Two cheeks carry the shelf of a robot's wrist and swing it about the pitch axis. A motor drives one; this one follows on a bearing. Origin: the pitch axis, with z = 0 on the shelf's side face, outward positive.

- Shelf: its side face spans y 46 to 54. It has M3 threads at (27, 50) and (52, 50), and 3 mm dowels at (33, 50) and (46, 50) that stand out 4 mm.
- Bearing 6803 (17 × 26 × 5 mm) at (0, 0), from z 0 to 5. The inner ring slides on its journal.
- The forearm's side lies at z −1 and must not be touched.
- The bearing sets the cheek's position, and the dowels only guide it.
- A 41 mm disc covers the bearing from outside.
- Up to 0.25 kN acts on the bearing, in any radial direction.
- Light weight counts, since the shoulder lifts it. 300 a year, indoors.

Every gram here hangs far out on the arm, so the cheek is a plate of 6061 with the middle cut away. It widens from a 26.5 mm radius round the bearing to a straight top edge at y 55.5, which covers the shelf's side.

It is 8 mm thick: 5 mm for the bearing, a 1 mm lip and 2 mm for the cover disc. Two windows leave struts between bearing and shelf. A ring-shaped groove round the seat, 4 mm deep from inside, removes about 6 g more and leaves a 4.5 mm wall round the bearing.

The outer ring is tight in 25.98 mm. The dowel holes are 3.2 mm, so the bearing finds its own line before the two screws are tightened. Their heads sink 3.5 mm into flat counterbores and leave 4.5 mm to clamp.

These screws alone don't hold the full load: at worst 0.25 kN acts 64 mm from their middle, and 16 N m over their 25 mm pitch, together with half the load itself, asks about 0.72 kN of friction from each, where an M3 tightened to 2 kN gives 0.3 kN. From about 0.1 kN the cheek would slip, by up to 1 mm at the bearing before the dowels stop it. It is therefore also bonded to the shelf, with structural epoxy over the 36 × 8 mm where they meet. Both faces are abraded and degreased, the screws are tightened while the epoxy is wet, and the wrist carries nothing until it has cured. The bond then sees about 11 MPa at its ends, and such epoxy holds 20 MPa or more on abraded aluminium. The cheek stays on the shelf from then on, so the wrist comes apart at the driven cheek: with that one's shelf screws out, this bearing slides off its journal.

The cheek is milled from both sides, with the bearing's seat cut from the inner face.

CAD program (CadQuery, mm):

```python
"""Wrist idle cheek."""

from math import acos, atan2, cos, dist, pi, sin
import cadquery as cq

CLEAR = {2: 2.4, 3: 3.4, 4: 4.5}
COUNTERBORE = {3: 6, 4: 7.5}
LEAD_IN, SMALL_LEAD_IN = 0.5, 0.3
RING_TIGHT = 0.02
IDLE_PLAY = 0.2  # an idle cheek's dowels only guide it: its bearing places it, and then its screws are tightened

CHEEK_T = 8
WINDOW_R = 2.6
WINDOW_CHAMFER = 1
CAP_D = 41
CAP_SINK = 2
CAP_LEDGE = (1.5, 0.3)  # width and height: a cap sticks to this ledge alone, so that a suction cup lifts it off
IDLE_BEARING = (17, 26, 5)
IDLE_BEARING = (17, 22, 5) if IDLE_BEARING[1] == 22 else IDLE_BEARING
CHEEK_RELIEF = (17.5, 22, 4)
WRIST_WINDOWS = ([(-9.5, 23.5), (17.5, 23.5), (3, 46.5)], [(17, 42.5), (45.5, 42.5), (38, 29.5), (24.5, 29.5)])
WRIST_R = 26.5
WRIST_CHAMFER = 1.5
SHELF_Y = 46
SHELF_T = 8
SHELF_SCREWS = (27, 52)
SHELF_PINS = (33, 46)


def belt(*wheels):
    """The outline round circles (x, y, r), given anticlockwise."""
    ways = [atan2(b[1] - a[1], b[0] - a[0]) - acos((a[2] - b[2]) / dist(a[:2], b[:2])) for a, b in zip(wheels, wheels[1:] + wheels[:1])]
    rim = lambda wheel, way: (wheel[0] + wheel[2] * cos(way), wheel[1] + wheel[2] * sin(way))
    outline = cq.Workplane("XY").moveTo(*rim(wheels[0], ways[-1]))
    for k, wheel in enumerate(wheels):
        before, after = ways[k - 1], ways[k]
        if k:
            outline = outline.lineTo(*rim(wheel, before))
        outline = outline.threePointArc(rim(wheel, before + (after - before) % (2 * pi) / 2), rim(wheel, after))
    return outline.close()


y, edge = SHELF_Y + SHELF_T / 2, SHELF_Y + SHELF_T + 1.5
cheek = (
    belt((0, 0, WRIST_R), (55, edge - 5, 5), (2, edge - 3, 3))
    .extrude(CHEEK_T)
    .faces(">Z").edges().chamfer(WRIST_CHAMFER)
)

for points in WRIST_WINDOWS:
    cheek = cheek.cut(cq.Workplane("XY").polyline(points).close().extrude(CHEEK_T).edges("|Z").fillet(WINDOW_R))
rims = [rim for wire in cheek.faces(">Z").val().innerWires() for rim in wire.Edges()]
cheek = cheek.newObject(rims).chamfer(WINDOW_CHAMFER)

cheek = cheek.cut(cq.Workplane("XY").circle(CHEEK_RELIEF[1]).circle(CHEEK_RELIEF[0]).extrude(CHEEK_RELIEF[2]))

# these clamp the epoxy bond to the shelf, and alone would slip
cheek = (
    cheek.copyWorkplane(cq.Workplane("XY", origin=(0, 0, CHEEK_T)))
    .pushPoints([(x, y) for x in SHELF_SCREWS])
    .cboreHole(CLEAR[3], COUNTERBORE[3], 3.5)
)

# dowel holes with a lead-in, from the face that looks down
pin_d = 3 + IDLE_PLAY
cheek = (
    cheek.copyWorkplane(cq.Workplane(cq.Plane((0, 0, 0), (1, 0, 0), (0, 0, -1))))
    .pushPoints([(x, -y) for x in SHELF_PINS])
    .cskHole(pin_d, pin_d + 2 * SMALL_LEAD_IN, 90, 4.5)
)

# the bearing's seat below, the cap's seat and ledge above
bearing_r = (IDLE_BEARING[1] - RING_TIGHT) / 2
bore_r = (IDLE_BEARING[1] - 2.5) / 2
cap_r = (CAP_D + 0.1) / 2
ledge_r = CAP_D / 2 - CAP_LEDGE[0]
floor_z = CHEEK_T - CAP_SINK
ledge_z = floor_z + CAP_LEDGE[1]
hub = (
    cq.Workplane("XZ")
    .polyline([
        (0, 0),
        (bearing_r + LEAD_IN, 0),
        (bearing_r, LEAD_IN),
        (bearing_r, IDLE_BEARING[2]),
        (bore_r, IDLE_BEARING[2]),
        (bore_r, floor_z),
        (ledge_r, floor_z),
        (ledge_r, ledge_z),
        (cap_r, ledge_z),
        (cap_r, CHEEK_T - LEAD_IN),
        (cap_r + LEAD_IN, CHEEK_T),
        (0, CHEEK_T),
    ])
    .close()
    .revolve(360, (0, 0), (0, 1))
)

result = cheek.cut(hub)
```
